A cart with a long arm needs weight low down. Four identical plates hang in a stack under its deck, clamped between the deck and a threaded base plate.

Datum: the swivel axis at the deck's underside; x points to the driven end.
- Together at least 100 kg, in a stack no thicker than 90 mm.
- Four M12 clamping screws pass through at x = −235 and 105, y = ±55 mm.
- Screw heads under the deck must stay free: M8 at −155/0, M12 at −305/21 and −305/122.
- M8 screws at −189/−98 and −178/61 are driven from below with the plates in place.
- Free room: x from −342, where the tiller's tail swings past, to 148, y within ±188 mm.
- Dust from the floor.
- 160 a year.

Dense, cheap-to-cut stock is all this needs: 20 mm S235 plate, laser cut and powder coated.

The outline runs from x = −340 to 145 and is 374 mm wide, which nearly fills the room. After its holes a plate weighs 28 kg. Four make 112 kg in a stack 80 mm thick, and two people can lift each one into place.

All nine holes are 20 mm. That clears an M12 head of 18 mm and lets an M8 head of 13 mm pass with its key. It also leaves 4 mm of slack all round the clamping screws, which is more than the plates can use: the tiller's tail swings past 2.8 mm behind them, and the room at each side is 1 mm. The base plate has the same back and long edges, so each plate is set flush with it there before the screws are tightened. One hole size and one pattern mean that the four plates can be stacked in any order.

The part in build123d (millimetres):

```python
"""Ballast plate. x and y are from the swivel axis; z runs up from the plate's own underside."""

from build123d import *

SIDES = (-1, 1)


def quad(x, y):
    return [(i * x, j * y) for i in SIDES for j in SIDES]


TOP_X = 355
TOP_Y = 225
POST = 50
POSTS = quad(TOP_X - POST / 2, TOP_Y - POST / 2) + [(-155, 0), (155, 0)]
TRAY_Y = 187
BALLAST_BACK = -340
BALLAST_FRONT = 145
BALLAST_T = 20
BALLAST_SCREWS = [(x, y) for x in (-235, 105) for y in (-55, 55)]
WEIGHTS = [(-305, 21), (-305, 122)]
TANK_AT = (-3, -160, 505)
TANK_FEET = (-186, 166)
TANK_FOOT_Y = 62
RECEIVER_AT = (22, 128, 452)
RECEIVER_FEET = (-200, 190)
RECEIVER_FOOT_Y = 67
TANK_SCREWS = [(TANK_AT[0] + x, TANK_AT[1] + s * TANK_FOOT_Y) for x in TANK_FEET for s in SIDES]
RECEIVER_SCREWS = [(RECEIVER_AT[0] + x, RECEIVER_AT[1] + s * RECEIVER_FOOT_Y) for x in RECEIVER_FEET for s in SIDES]
BALLAST_WAYS = [TANK_SCREWS[1], TANK_SCREWS[3], RECEIVER_SCREWS[0]]  # for the screws that lie over the ballast


def cut_holes(points, d):
    """Round holes in the sketch that is being drawn."""
    with Locations(*points):
        Circle(d / 2, mode=Mode.SUBTRACT)


def rounded(points, radius, plane=Plane.XY):
    with BuildSketch(plane) as outline:
        Polygon(*points, align=None)
        fillet(outline.vertices(), radius)
    return outline.sketch


def ballast_plan(front):
    return rounded([(BALLAST_BACK, -TRAY_Y), (front, -TRAY_Y), (front, TRAY_Y), (BALLAST_BACK, TRAY_Y)], 10)


with BuildPart() as plate:
    with BuildSketch():
        add(ballast_plan(BALLAST_FRONT))
        cut_holes([p for p in BALLAST_SCREWS + BALLAST_WAYS + WEIGHTS + POSTS[-2:] if p[0] < BALLAST_FRONT], BALLAST_T)
    extrude(amount=BALLAST_T)

result = plate.part
```
